This part houses a small double-acting air cylinder. Depths run back from its front face, heights from the rod axis.

- Rod: 3.97 mm, with 1 N of side load up to 15.5 mm ahead of the front face. Piston: 5.75 mm, stopping 7.2 mm deep with 830 N.
- Piston seal: 6 mm bore, swept from 8.4 to 14.3 mm deep.
- Front rod seal: 5.6 × 2.1 mm; 6.2 mm bead starting 0.6 mm deep.
- Rear plug: O-ring seat 6 mm, 16.2 to 17.2 mm deep. Its 7 × 0.6 mm circlip (groove 7.4 × 0.7) bears 18.9 mm deep with 530 N.
- Top: two M3 ports for 3 mm studs; switch slot, mouth 3, lips 0.8, depth 3.6 mm.
- M3 cap screws 7 mm below the axis: two lengthwise, 7 mm apart, or two across, 6 and 16 mm deep.
- Room: 15 mm wide, 20 mm high.
- Unoiled air, 8 bar, proof 12; −10 to +60 °C.
- 5,000 a year.

The switch slot is undercut and runs the full length, so I extrude the section in 6061-T6 and saw it to 19.5 mm. At 13 mm wide it just spans two M3 heads. Their counterbores would leave 0.1 mm of wall, so they open to the side and bottom.

The front wall stays solid with the body. It guides the rod on a 4.4 mm land and takes the piston's blow. Hard anodising, polished afterwards, gives the rod and the piston seal their running surface without a bush. A shallow notch in the stop lets air under the piston.

Each port breaks into a turned groove, 7.7 mm in diameter, at its end of the bore. The seals therefore never cross the edge of a drilled hole. Only 0.33 mm remains between a port's floor and the bore, so port depth needs close control. Cones of 20° lead the piston seal and the O-ring into their bores.

CAD program (build123d, mm):

```python
"""Body."""

import math
from build123d import *

BORE = 6
ROD = 4
STROKE = 5
THREAD = 3
PITCH = 0.5
TAP_DRILL = THREAD - PITCH
SEAL_ANGLE = 20
SEAL_SLOPE = math.tan(math.radians(SEAL_ANGLE))
WIDTH = 13
HEIGHT = 17.5
LENGTH = 19.5
AXIS_HEIGHT = 10
TOP = HEIGHT - AXIS_HEIGHT
FLANK_RADIUS = 8
FLANK_HEIGHT = 2.5
CORNER_RADIUS = 0.5
EDGE_BREAK = 0.1
SLOT_X = -2.6
SLOT_MOUTH = 3
SLOT_DEPTH = 3.6
SLOT_RADIUS = 1.8
SLOT_TAPER = 7
LIP = 0.8
LIP_RADIUS = 0.2
MOUNT_HOLE = 3.3
MOUNT_PITCH = 7
MOUNT_DROP = 7
COUNTERBORE = 5.8
COUNTERBORE_DEPTH = 2.9
SIDE_RUNOUT = 30
FOOT_RUNOUT = 40
CROSS_HOLE_DEPTHS = (6, 16)
PORT_X = 3
PORT_DEPTHS = (8.1, 16.7)
PORT_MOUTH = 3.3
PORT_THREAD = 3.15
TAP_LEAD = 1.5 * PITCH
PORT_TAPPED = PORT_THREAD + TAP_LEAD
PORT_FLOOR = PORT_TAPPED + 1.5 * PITCH
AIR_GROOVE = 7.7
AIR_GROOVE_WIDTH = 0.8
AIR_NOTCH = 2.5  # in the front stop, to let air under the piston
AIR_NOTCH_REACH = 2.9
AIR_NOTCH_DEPTH = 0.2
COAT_ROOM = 0.03  # for the hard anodising, which closes a hole by 0.025
RECESS = 5.6
RECESS_LEAD_IN = 0.35
RECESS_DEPTH = 2.4
CATCH = 6.2  # groove for the rod seal's bead
CATCH_DEPTH = 0.6
CATCH_WIDTH = 0.5
CATCH_RAMP = 0.55  # leads the seal's outer lip out of the groove again
LEAD_IN = 0.3
BORE_LEAD_IN = 0.7
SEAT_LENGTH = 1  # the O-ring's seat has the bore's diameter
SEAT_LEAD_IN = 1  # also the cover's inward stop
CLIP_BORE = 7  # both seals pass it and its groove untouched
CLIP_GROOVE = 7.4  # as deep as for the smallest DIN 472 rings
CLIP_GROOVE_WIDTH = 0.7
CLIP_EDGE = 0.6
PISTON_LENGTH = 2.7
BOSS_LENGTH = 0.8
COVER_LENGTH = 2.6
CLIP_THICKNESS = 0.6
CLIP_DEPTH = LENGTH - CLIP_EDGE
SEAT_MOUTH_DEPTH = CLIP_DEPTH - CLIP_GROOVE_WIDTH
SEAT_END_DEPTH = SEAT_MOUTH_DEPTH - SEAT_LEAD_IN
SEAT_DEPTH = SEAT_END_DEPTH - SEAT_LENGTH
BORE_MOUTH_DEPTH = SEAT_DEPTH - AIR_GROOVE_WIDTH
COVER_DEPTH = CLIP_DEPTH - CLIP_THICKNESS - COVER_LENGTH
PISTON_DEPTH = COVER_DEPTH - BOSS_LENGTH - PISTON_LENGTH
WALL_DEPTH = PISTON_DEPTH - STROKE
AIR_GROOVE_DEPTHS = (WALL_DEPTH, BORE_MOUTH_DEPTH)
MOUNT_HOLES = [(side * MOUNT_PITCH / 2, -MOUNT_DROP) for side in (-1, 1)]
FROM_BELOW = (Align.CENTER, Align.CENTER, Align.MIN)
FROM_ABOVE = (Align.CENTER, Align.CENTER, Align.MAX)


def body_profile():
    """The extrusion's section, about the bore's axis."""
    flank_inset = FLANK_RADIUS - math.sqrt(FLANK_RADIUS**2 - FLANK_HEIGHT**2)
    with BuildSketch() as profile:
        with BuildLine():
            side = Polyline((0, -AXIS_HEIGHT), (WIDTH / 2, -AXIS_HEIGHT), (WIDTH / 2, TOP - FLANK_HEIGHT))
            flank = RadiusArc(side @ 1, (WIDTH / 2 - flank_inset, TOP), -FLANK_RADIUS)
            Line(flank @ 1, (0, TOP))
            mirror(about=Plane.YZ)
        make_face()
        fillet([v for v in vertices() if abs(v.X) > 1 and abs(v.Y - (TOP - FLANK_HEIGHT)) > 1], CORNER_RADIUS)

        centre = Vector(SLOT_X, TOP - SLOT_DEPTH + SLOT_RADIUS)
        tangent = Vector(SLOT_RADIUS, 0).rotate(Axis.Z, -SLOT_TAPER)
        under_lip = tangent.X + (TOP - LIP - centre.Y - tangent.Y) * math.tan(math.radians(SLOT_TAPER))
        wall = [(tangent.X, centre.Y + tangent.Y), (under_lip, TOP - LIP), (SLOT_MOUTH / 2, TOP - LIP), (SLOT_MOUTH / 2, TOP + LIP)]
        with BuildLine():
            walls = Polyline(*[(SLOT_X + x, y) for x, y in wall], *[(SLOT_X - x, y) for x, y in reversed(wall)])
            ThreePointArc(walls @ 1, (SLOT_X, TOP - SLOT_DEPTH), walls @ 0)
        make_face(mode=Mode.SUBTRACT)
        fillet([v for v in vertices() if abs(v.X - SLOT_X) < SLOT_RADIUS + LIP / 2 and v.Y > centre.Y], LIP_RADIUS)
    return profile.sketch


def front_profile():
    """What stands of the section beside the two open counterbores."""
    centre = Vector(MOUNT_HOLES[1])
    upper = centre + Vector(0, COUNTERBORE / 2).rotate(Axis.Z, -SIDE_RUNOUT)
    lower = centre + Vector(-COUNTERBORE / 2, 0).rotate(Axis.Z, FOOT_RUNOUT)
    with BuildSketch() as pocket:
        with BuildLine():
            seat = ThreePointArc(upper, centre - Vector(COUNTERBORE / 2, 0), lower)
            to_side = PolarLine(seat @ 0, COUNTERBORE, -SIDE_RUNOUT)
            to_foot = PolarLine(seat @ 1, COUNTERBORE, FOOT_RUNOUT - 90)
            Line(to_side @ 1, to_foot @ 1)
        make_face()
        mirror(about=Plane.YZ)
    with BuildSketch() as front:
        add(body_profile())
        add(pocket.sketch, mode=Mode.SUBTRACT)
        fillet([v for v in vertices() if v.Y < 0 and (abs(v.X) > WIDTH / 2 - 0.01 or v.Y < 0.01 - AXIS_HEIGHT and abs(v.X) > 1)], CORNER_RADIUS)
    return front.sketch


guide, bore, clip_bore = ((d + COAT_ROOM) / 2 for d in (ROD, BORE, CLIP_BORE))
catch_end = CATCH_DEPTH + CATCH_WIDTH
with BuildPart() as body:
    extrude(front_profile(), amount=COUNTERBORE_DEPTH, dir=(0, 0, -1))
    extrude(Pos(Z=-LENGTH) * body_profile(), amount=LENGTH - COUNTERBORE_DEPTH, dir=(0, 0, 1))
    ends = faces().sort_by(Axis.Z)
    chamfer(ends[0].edges() + ends[-1].edges(), EDGE_BREAK)

    # Seal recess with its catch, and rod guide
    with BuildSketch(Plane.XZ):
        with BuildLine():
            Polyline(
                (0, 0), (RECESS / 2 + RECESS_LEAD_IN * SEAL_SLOPE, 0), (RECESS / 2, -RECESS_LEAD_IN),
                (RECESS / 2, -CATCH_DEPTH), (CATCH / 2, -CATCH_DEPTH), (CATCH / 2, -catch_end), (RECESS / 2, -catch_end - CATCH_RAMP),
                (RECESS / 2, -RECESS_DEPTH), (guide + EDGE_BREAK, -RECESS_DEPTH), (guide, -RECESS_DEPTH - EDGE_BREAK),
                (guide, LEAD_IN - WALL_DEPTH), (guide + LEAD_IN, -WALL_DEPTH), (0, -WALL_DEPTH), close=True)
        make_face()
    revolve(axis=Axis.Z, mode=Mode.SUBTRACT)

    # Bore and cover seat, each behind a cone, and the circlip's bore
    with BuildSketch(Plane.XZ):
        with BuildLine():
            Polyline(
                (0, -WALL_DEPTH), (bore, -WALL_DEPTH), (bore, BORE_LEAD_IN - BORE_MOUTH_DEPTH), (bore + BORE_LEAD_IN * SEAL_SLOPE, -BORE_MOUTH_DEPTH),
                (bore + EDGE_BREAK, -SEAT_DEPTH), (bore, -SEAT_DEPTH - EDGE_BREAK), (bore, -SEAT_END_DEPTH), (bore + SEAT_LEAD_IN * SEAL_SLOPE, -SEAT_MOUTH_DEPTH),
                (clip_bore, -SEAT_MOUTH_DEPTH), (clip_bore, EDGE_BREAK - LENGTH), (clip_bore + EDGE_BREAK, -LENGTH), (0, -LENGTH), close=True)
        make_face()
    revolve(axis=Axis.Z, mode=Mode.SUBTRACT)
    with Locations((0, 0, -CLIP_DEPTH)):
        Cylinder(CLIP_GROOVE / 2, CLIP_GROOVE_WIDTH, align=FROM_BELOW, mode=Mode.SUBTRACT)

    # Air grooves at both ends of the bore, and the notch across the front stop
    with Locations(*[(0, 0, -depth) for depth in AIR_GROOVE_DEPTHS]):
        Cylinder(AIR_GROOVE / 2, AIR_GROOVE_WIDTH, align=FROM_ABOVE, mode=Mode.SUBTRACT)
    with BuildSketch(Plane.XY.offset(-WALL_DEPTH)):
        with Locations((0, (AIR_NOTCH_REACH - AIR_NOTCH / 2) / 2)):
            SlotOverall(AIR_NOTCH_REACH + AIR_NOTCH / 2, AIR_NOTCH, rotation=90)
    extrude(amount=AIR_NOTCH_DEPTH, mode=Mode.SUBTRACT)

    # Mounting holes
    with Locations(*[(x, y, -COUNTERBORE_DEPTH) for x, y in MOUNT_HOLES], *[Location((x, y, -LENGTH), (180, 0, 0)) for x, y in MOUNT_HOLES]):
        CounterSinkHole(MOUNT_HOLE / 2, MOUNT_HOLE / 2 + EDGE_BREAK, LENGTH / 2, counter_sink_angle=90)
    with Locations(*[Location((0, -MOUNT_DROP, -depth), (0, 90, 0)) for depth in CROSS_HOLE_DEPTHS]):
        Hole(MOUNT_HOLE / 2)

    # Air ports
    with Locations(*[Location((PORT_X, TOP, -depth), (-90, 0, 0)) for depth in PORT_DEPTHS]):
        CounterSinkHole(THREAD / 2, PORT_MOUTH / 2, PORT_TAPPED, counter_sink_angle=90)
        Hole(TAP_DRILL / 2, PORT_FLOOR)

result = body.part
```
